- Upper tail cover of a spraying drone, over its flight controller; carries two positioning antennas.
- Datum: centre plane; y aft from the frame's rear face; z up from the joint with the lower shell.
- Frame beams: outer faces x = ±170, with M3 threads at y = -140, z = 7.
- Lower shell: screw tabs behind the rear face, x = ±45, y = 165, z = 7.
- Antennas: 32 mm feet at x = ±128, y = 49, z = 54, on M8 studs 10 mm long, with a nut below.
- Arm hinges pass through the sides between y = -106 and -20, up to z = 24.
- Cables cross the frame near x = ±124, up to z = 35 between y = -90 and 5; forward of there they drop beside the beams.
- Forward of y = -45 the middle must stay open for the tank and its rear load cell. The tank reaches x = ±112 at y = -160 and narrows to ±86 at y = -121; it must hang free, and can shift 1.5 mm on its load cells. The rear cell reaches x = ±33 and y = -72.
- Sun, rain, pesticide, hosing.
- 3,000 a year.

I mould it in ASA with a 2.5 mm skin: it has to keep its shape and colour outdoors, and 3,000 a year carries a mould.

The tank's space splits the front into two horns along the beams. Their tops are at z = 40 as far back as y = -104; from there the roof is at z = 48. The cables reach their full height only behind that step, where 10.5 mm is left over them. The opening is 232 mm wide and ends at y = -43. At the horns' front ends it clears the tank by 3.4 mm, and the tank can shift 1.5 mm. An opening of 226 mm would leave only 1 mm there, so the tank could touch the cover and be weighed wrongly.

Each antenna stands on a tapered boss, about 39 mm wide at the roof, that lifts its foot 6 mm above it for a clear view of the sky. The top has an 8.5 mm hole for the stud, and the nut is reached from inside.

The cut-outs for beams and hinges all open downward to the joint, so the cover drops on from above and leaves its mould the same way. Four screws hold it: two through the horns into the beams, and two through the rear face into the lower shell's tabs. Their holes lie across the way out of the mould, and are drilled afterwards.

The model, in FreeCAD:

```python
"""Rear cover. Here y counts from the frame's middle, 340 forward of its rear face, and z from 14 below the joint with the lower shell."""

import FreeCAD as App
import Part
from FreeCAD import Vector
from math import radians, tan

SIDES = (1, -1)
X, Y, Z = Vector(1, 0, 0), Vector(0, 1, 0), Vector(0, 0, 1)
DRAFT = 1
SHUT_OFF = 3  # the lean of a moulded opening's edge, where steel shuts on steel
CORNER_R = 1.25
BEAM_X = 150
BEAM_W = 40
BEAM_OUT = BEAM_X + BEAM_W / 2
SEAM_Z = 14
SKIN = 2.5
TAIL_Y = 505
SKIRT_X = 173.1
HORN_Y = 180
BAY_X = 116  # clears the tank by 3.4, as it can shift 1.5 on its load cells
BAY_Y = 297
COVER_SCREW, TAIL_SCREW_X = (200, 21), 45
MAST = (128, 389, 68)


def pad(x0, x1, y0, y1, z0, z1, draft):
    """A block from z0 to z1, narrowing toward z1 by the draft."""
    d = (z1 - z0) * tan(radians(draft))
    wedge = Part.makeWedge(x0, z0, -y1, -y1 + d, x0 + d, x1, z1, -y0, -y0 - d, x1 - d)
    return wedge.rotated(Vector(0, 0, 0), X, 90)


def above(shape, z):
    """The part of a shape above the height z."""
    return shape.common(Part.makeBox(1400, 1400, 700, Vector(-700, -700, z))).Solids[0]


def creases(solid, angle=25, inside=True):
    """The inside or outside corners at which the faces turn by more than the angle."""
    found = []
    for edge in solid.Edges:
        if edge.Degenerated:
            continue
        middle = edge.valueAt(edge.getParameterByLength(edge.Length / 2))
        normals = [face.normalAt(*face.Surface.parameter(middle)) for face in solid.ancestorsOfType(edge, Part.Face)]
        a, b = normals[0], normals[-1]
        if a.getAngle(b) > radians(angle) and solid.isInside(middle + (a - b).normalize() * 0.2, 1e-6, True) == inside:
            found.append(edge)
    return found


def wall(a, b, z, lean):
    """The plane that rises from the plan line a to b at height z, leaning in; the body lies to the left of that line."""
    out = Vector(b[1] - a[1], a[0] - b[0], 0).normalize()
    return Vector(a[0], a[1], z), (out + Z * lean).normalize()


def walls(plan, z, lean):
    """The walls on the right half of a plan, given from front to back, with its front and back."""
    plan = [(0, plan[0][1]), *plan, (0, plan[-1][1])]
    return [wall(a, b, z, lean) for a, b in zip(plan, plan[1:])]


def facet(a, b, c):
    normal = (Vector(*b) - Vector(*a)).cross(Vector(*c) - Vector(*a)).normalize()
    return Vector(*a), normal if normal.z > 0 else normal * -1


def slope(a, b):
    """A facet through two (y, z)."""
    return facet((0, *a), (1, *a), (0, *b))


def shoulder(a, b):
    """A facet through two (x, z)."""
    return facet((a[0], 0, a[1]), (a[0], 1, a[1]), (b[0], 0, b[1]))


def level(z, up=1):
    return Z * z, Z * up


def faceted(planes, inset, radius):
    """The body inside the planes and their mirror images, with rounded edges; inset moves all its faces inward."""
    body = Part.makeBox(1400, 1400, 1400, Vector(-700, -700, -700))
    for at, normal in planes:
        for side in SIDES if abs(normal.x) > 1e-9 else (1,):
            n = Vector(side * normal.x, normal.y, normal.z)
            outside = Part.makeBox(5000, 5000, 5000, Vector(-2500, -2500, 0))
            outside.Placement = App.Placement(Vector(side * at.x, at.y, at.z) - n * inset, App.Rotation(Z, n))
            body = body.cut(outside).Solids[0]
    return body.makeFillet(radius - inset, body.Edges).Solids[0]


LEAN = 0.03
TAIL_PLAN = [(179, 236), (203, 312), (178, 408), (75, TAIL_Y)]
TAIL_TOP = [*walls(TAIL_PLAN, SEAM_Z, LEAN), shoulder((150, 62), (202, 48)), slope((430, 62), (504, 34)),
            facet((177, 408, 40), (75, 504, 30), (140, 400, 62)),
            level(62), level(-10, -1)]
TAIL_HORNS = [*walls([(SKIRT_X, HORN_Y), (SKIRT_X, 300)], SEAM_Z, 0.018), shoulder((155, 54), (172.5, 45)), level(54), level(-12, -1)]

# The opening between the cover's horns
BAY = [*walls([(BAY_X, 100), (BAY_X, BAY_Y - 11), (BAY_X - 11, BAY_Y)], 36, -LEAN), level(140), level(-30, -1)]


def rear_cover_body(inset):
    x, y, z = MAST
    r, height = 24 - inset, z - inset - 35
    masts = [Part.makeCone(r, r - height * tan(radians(9)), height, Vector(s * x, y, 35)) for s in SIDES]
    body = faceted(TAIL_TOP, inset, 4).fuse([faceted(TAIL_HORNS, inset, 4), *masts]).removeSplitter()
    return body.cut(faceted(BAY, -inset, 5))


def cover_notches():
    """Room for the frame and the two hinge roots, open toward the seam."""
    frame = [pad(-BEAM_OUT - play, BEAM_OUT + play, y0, y1, SEAM_Z - 4, 36, draft)
             for play, y0, y1, draft in ((0.5, HORN_Y + 4, 320, DRAFT), (1.4, HORN_Y - 10, HORN_Y + 7, SHUT_OFF))]
    hinge = [(341, SEAM_Z - 4), (323, 41), (228, 41), (218, SEAM_Z - 4)]
    notches = [frame[0].fuse(frame[1]).removeSplitter()]
    for x in (160, -260):
        points = [Vector(x, y, z) for y, z in hinge]
        notches.append(Part.Face(Part.makePolygon(points + points[:1])).extrude(X * 100))
    return notches


def skirt_screws():
    """Seats on the cover's outside: the point, and the way out."""
    y, z = COVER_SCREW
    return [(Vector(s * (SKIRT_X - 0.1), y, z), X * s) for s in SIDES]


def face_screws(x, y, z):
    return [(Vector(s * x, y - (LEAN * abs(z - SEAM_Z) - 0.05), z), Y) for s in SIDES]


def cover_holes(seats, d=3.4):
    return [Part.makeCylinder(d / 2, SKIN + 1.4, at + out, out * -1) for at, out in seats]


REAR_COVER_HOLES = cover_holes(skirt_screws()) + cover_holes(face_screws(TAIL_SCREW_X, TAIL_Y, COVER_SCREW[1]), 2.7)

part = above(rear_cover_body(0), SEAM_Z)
part = part.makeFillet(CORNER_R, creases(part, 45)).Solids[0]

# The room inside, with its corners rounded
room = above(rear_cover_body(SKIN), SEAM_Z - 4)
room = room.makeFillet(CORNER_R, creases(room, 45, inside=False)).Solids[0]
part = part.cut(room)

mast_holes = [Part.makeCylinder(8.5 / 2, 6, Vector(s * MAST[0], MAST[1], MAST[2] - 5)) for s in SIDES]
part = part.cut(cover_notches() + mast_holes)
part = part.cut(REAR_COVER_HOLES)

result = part.removeSplitter()
Part.show(result)
```
